A suction cup that lifts parts of 0.5 kg hangs below a turning spindle, and this part carries it and leads the vacuum up to the spindle. The spindle's socket is 12 mm in diameter and 30 deep; measured down from its bottom, an O-ring for a 12 mm shaft sits at 5, two M4 set screws press at 12 and 24, and the cup's shoulder must lie at 340, where its M10 stud reaches 8 upwards; its lip lies 22 lower. The lower part passes through 17 mm openings in gas at 450 °C, the drive can press down with 300 N, and 25 are made a year.

The socket asks for 12 mm outside, and the stud for an M10 thread inside. Precision tube of 304 with a 2 mm wall gives both: its 8 mm bore is just under the 8.5 tapping drill, and 1 mm of wall is left outside the thread. The thread is 11 deep for the 8 mm stud.

The tube is sawn a little long, and both ends are faced square in the lathe to 340 mm: the cup's shoulder seals on the lower one, and a saw cut would leak and tip the cup. Its top edge has a 1 mm chamfer, so that it enters the O-ring without cutting it, and the outside is polished for the seal.

With 310 mm of tube and 22 of cup hanging free, buckling is the question. The section has 817 mm⁴, so a tube of 332 mm held only at the top buckles at π² x 193,000 x 817 / (4 x 332²) = 3,500 N when cold, against 300. That leaves plenty for the heat. In the 17 mm openings it has 2.5 all round.

CAD program (OpenSCAD, mm):

```openscad
// Pickup tube. Its chamfer leads it through the O-ring; the suction cup screws into its lower end.

$fn = 96;

PICKUP_TUBE_D = 12;
PICKUP_TUBE_WALL = 2;
PICKUP_TUBE_L = 340;

LEAD_IN = 0.5;
CUP_THREAD = 10;
CUP_THREAD_PITCH = 1.5;
CUP_THREAD_L = 11;

eps = 0.01;

// A cylinder down from z = 0, with a chamfer around its top.
module rod(d, length, chamfer) {
    rotate_extrude()
        polygon([
            [0, -length],
            [d / 2, -length],
            [d / 2, -chamfer],
            [d / 2 - chamfer, 0],
            [0, 0]
        ]);
}

// A hole that goes up from z = 0.
module sink(d, depth) {
    translate([0, 0, -eps])
        cylinder(d = d, h = depth + eps);
}

// A thread at its major diameter; under it the tap drill goes two pitches further.
module tap(d, pitch, depth) {
    sink(d, depth);
    sink(d - pitch, depth + ceil(2 * pitch));
}

difference() {
    rod(PICKUP_TUBE_D, PICKUP_TUBE_L, 2 * LEAD_IN);
    translate([0, 0, -PICKUP_TUBE_L]) {
        sink(PICKUP_TUBE_D - 2 * PICKUP_TUBE_WALL, PICKUP_TUBE_L + eps);
        tap(CUP_THREAD, CUP_THREAD_PITCH, CUP_THREAD_L);
    }
}
```
